The lead screw of a small lift pulls on a crossbar through a thrust ball bearing. This piece passes the pull from the screw to the bearing and turns with the screw.

Starting at the crossbar's front face and going forward, the bearing, 10 x 18 mm, fills the first 5.5 mm. Your piece follows and may be up to 9 mm long; a belt pulley comes next. The screw's journal is 9.92 mm across and may be machined to suit.

The pull is 550 N in normal lifting and 1.5 kN in a jam, toward the bearing. During repairs a plate with a 19 mm wide opening has to pass over the piece, so nothing may stand out beyond that. Our technicians must be able to take it off with hand tools. Quantity: two per lift, 2,000 a year.

A set screw would hold 1.5 kN only by friction, so the collar is cross-pinned. A 3 mm hole goes right through at mid-length, for a spring pin that a technician can drive out with a punch. In a jam the pin presses on the collar's two walls with 1,500 / (3 x 8) = 63 MPa.

The outside is 18 mm, the same as the bearing, so its washer is backed nearly to the rim. The 19 mm opening still passes over with 0.5 mm on each side, provided that the pin is no longer than 18.

At 7.5 mm long, the collar keeps 2.25 mm of metal on each side of the pin hole. The bore is reamed to 10 mm, which leaves 0.08 mm on the journal.

It is turned from free-cutting steel, drilled and blackened. Both ends have the same 0.3 mm chamfers, so it fits either way round.

The model, in CadQuery:

```python
"""Collar."""

import cadquery as cq

LEAD_IN = 0.3
SHAFT_D = 10
COLLAR_D, COLLAR_L, CROSS_PIN_D = 18, 7.5, 3


def tube_outline(bore, outside, length, lead=LEAD_IN):
    r, R = bore / 2, outside / 2
    return [(r + lead, 0), (R - lead, 0), (R, lead), (R, length - lead), (R - lead, length), (r + lead, length), (r, length - lead), (r, lead)]


bore = SHAFT_D

cross_pin = (
    cq.Workplane("YZ", origin=(0, 0, COLLAR_L / 2))
    .circle(CROSS_PIN_D / 2)
    .extrude(COLLAR_D, both=True)
)

result = (
    cq.Workplane("XZ")
    .polyline(tube_outline(bore, COLLAR_D, COLLAR_L))
    .close()
    .revolve(360, (0, 0, 0), (0, 1, 0))
    .cut(cross_pin)
)
```
